- Foot of a car's scissor jack: it stands on the ground and carries the two pins on which the lower arms swing.
- Datum: ground plane and centre of the foot. The pins are parallel, 16 mm either side of centre and 26 mm up. Each is 10 mm thick, stepped to 8.5 mm at one end.
- The arms measure 58.4 mm over their outer faces at the pins. Their ends sweep a 19.5 mm radius round each pin.
- The arms swing from 6° to 79° above horizontal, outward. At 6° their underside is 16 mm above the ground, 72 mm from centre.
- Each arm pushes its pin inward and down with up to 10.4 kN, at 25°; 1.5 times that in overload.
- The saddle, 380 mm up, may be pushed sideways by 1/20 of its 8.8 kN load.
- Room: 110 mm wide.
- Roadside dirt, damp boot; 200,000 a year.

The foot needs a wide stance but close support at the pins, so its plan is a bow tie: 145 × 91 mm, with a 64 mm waist. It is drawn from 2.5 mm S355 sheet in one piece and electrocoated.

At the waist the walls stand 59 mm apart inside, leaving the arms 0.3 mm each side. They are 42 mm high round the pins and fall to a 10 mm rim at the ends, under the lowered arms.

The floor is raised 3 mm inside the rim, so the foot stands on its outer sole, where it resists tipping best. A 1/20 push at 380 mm shifts the load line by only 19 mm. The floor's top is at 5.5 mm, which clears the sweeping arm ends by 1 mm.

The smaller pin holes see 5.2 kN / (8.5 × 2.5 mm) = 246 MPa. In overload that becomes 369 MPa, so their edges yield locally. The pin holes are pierced after drawing, to keep them in line.

CAD program (CadQuery, mm):

```python
"""Base."""

import cadquery as cq
from math import radians, tan

SHEET, BEND_R = 2.5, 4
PIN_X, PIN_Z = 16, 26
BASE_X, WAIST_X, WAIST_Y, WING_ANGLE, CORNER_R, WAIST_R = 72.5, 33, 32, 29, 12, 10
SOLE, STEP, STEP_SLOPE, STEP_R, STEP_CORNER_R = 9.5, 3, 50, 2.5, 7
WALL_H, WALL_X, RIM_H, RIM_X = 42, 31, 10, 68
BASE_HOLE_D, BASE_HOLE_X = 16, 38
RIM_NOTCH_W, RIM_NOTCH_Z, RIM_NOTCH_DEPTH, RIM_NOTCH_R = 20, 6, 1, 2
PIN_D, TAIL_D, RIVET_PLAY = 10, 8.5, 0.1


def both_sides(half):
    """The closed outline of which these points are the +y half, from left to right."""
    return [(x, -y) for x, y in half] + [(x, y) for x, y in reversed(half)] + [(half[0][0], -half[0][1])]


def bow_tie(inset, corner_r):
    """The plan of the base, that far inside its wall."""
    waist_x, waist_y = WAIST_X + inset * tan(radians(WING_ANGLE / 2)), WAIST_Y - inset
    end_x = BASE_X - inset
    end_y = waist_y + (end_x - waist_x) * tan(radians(WING_ANGLE))
    waist = cq.selectors.BoxSelector((-waist_x - 1, -WAIST_Y - 1, -1), (waist_x + 1, WAIST_Y + 1, 1))
    return (
        cq.Sketch()
        .polygon(both_sides([(-end_x, end_y), (-waist_x, waist_y), (waist_x, waist_y), (end_x, end_y)]))
        .vertices("<X or >X")
        .fillet(corner_r)
        .reset()
        .vertices(waist)
        .fillet(WAIST_R + inset)
        .reset()
    )


def base_form(inset, height):
    """The drawn pan with its stepped floor, as a solid: its outside at inset 0, its inside at inset SHEET."""
    shift = inset * tan(radians(45 - STEP_SLOPE / 2))
    plan, step = bow_tie(inset, CORNER_R - inset), bow_tie(SOLE - shift, STEP_CORNER_R + shift)
    bottom = cq.Workplane("XY", origin=(0, 0, inset))
    pan = (
        bottom.placeSketch(plan)
        .extrude(height - inset)
        .faces("<Z")
        .edges()
        .fillet(BEND_R + SHEET - inset)
        .cut(bottom.placeSketch(step).extrude(STEP, taper=STEP_SLOPE))
    )
    pan = pan.faces("|Z").faces(">Z[1]").edges().fillet(STEP_R + inset)
    sole = pan.faces("<Z").val()
    return pan.newObject(sole.innerWires()[0].Edges()).fillet(STEP_R + SHEET - inset)


def pin_holes(z):
    """Holes for two shoulder rivets: the shanks' in the -y wall, the tails' in the +y wall."""
    pins = [(-PIN_X, z), (PIN_X, z)]
    return (
        cq.Workplane("XZ")
        .pushPoints(pins)
        .circle((PIN_D + RIVET_PLAY) / 2)
        .extrude(BASE_X)
        .pushPoints(pins)
        .circle((TAIL_D + RIVET_PLAY) / 2)
        .extrude(-BASE_X)
    )


outside, inside, holes = base_form(0, WALL_H), base_form(SHEET, WALL_H), pin_holes(PIN_Z)

# high at the pins, falling to a low rim at the ends
wall = (
    cq.Sketch()
    .polygon(
        [
            (-2 * BASE_X, 0),
            (2 * BASE_X, 0),
            (2 * BASE_X, RIM_H),
            (RIM_X, RIM_H),
            (WALL_X, WALL_H),
            (-WALL_X, WALL_H),
            (-RIM_X, RIM_H),
            (-2 * BASE_X, RIM_H),
            (-2 * BASE_X, 0),
        ]
    )
    .vertices(cq.selectors.BoxSelector((-BASE_X, -1, -1), (BASE_X, WALL_H + 1, 1)))
    .fillet(WAIST_R)
    .reset()
)

# a notch in the middle of each end, its edge trimmed back
notch = (
    cq.Workplane("XY", origin=(0, 0, RIM_H))
    .box(4 * BASE_X, RIM_NOTCH_W, 2 * (RIM_H - RIM_NOTCH_Z))
    .edges("|X")
    .fillet(RIM_NOTCH_R)
)
trim = (
    cq.Workplane("XY")
    .rarray(2 * (BASE_X - RIM_NOTCH_DEPTH + RIM_H / 2), 1, 2, 1)
    .box(RIM_H, RIM_NOTCH_W, RIM_H, centered=(True, True, False))
    .edges("|Z")
    .fillet(RIM_NOTCH_R)
)

base = (
    outside.cut(inside)
    .intersect(cq.Workplane("XZ").placeSketch(wall).extrude(BASE_X, both=True))
    .cut(notch)
    .cut(trim)
    .cut(holes)
    .pushPoints([(-BASE_HOLE_X, 0), (BASE_HOLE_X, 0)])
    .circle(BASE_HOLE_D / 2)
    .cutBlind(WALL_H)
)

result = base
```
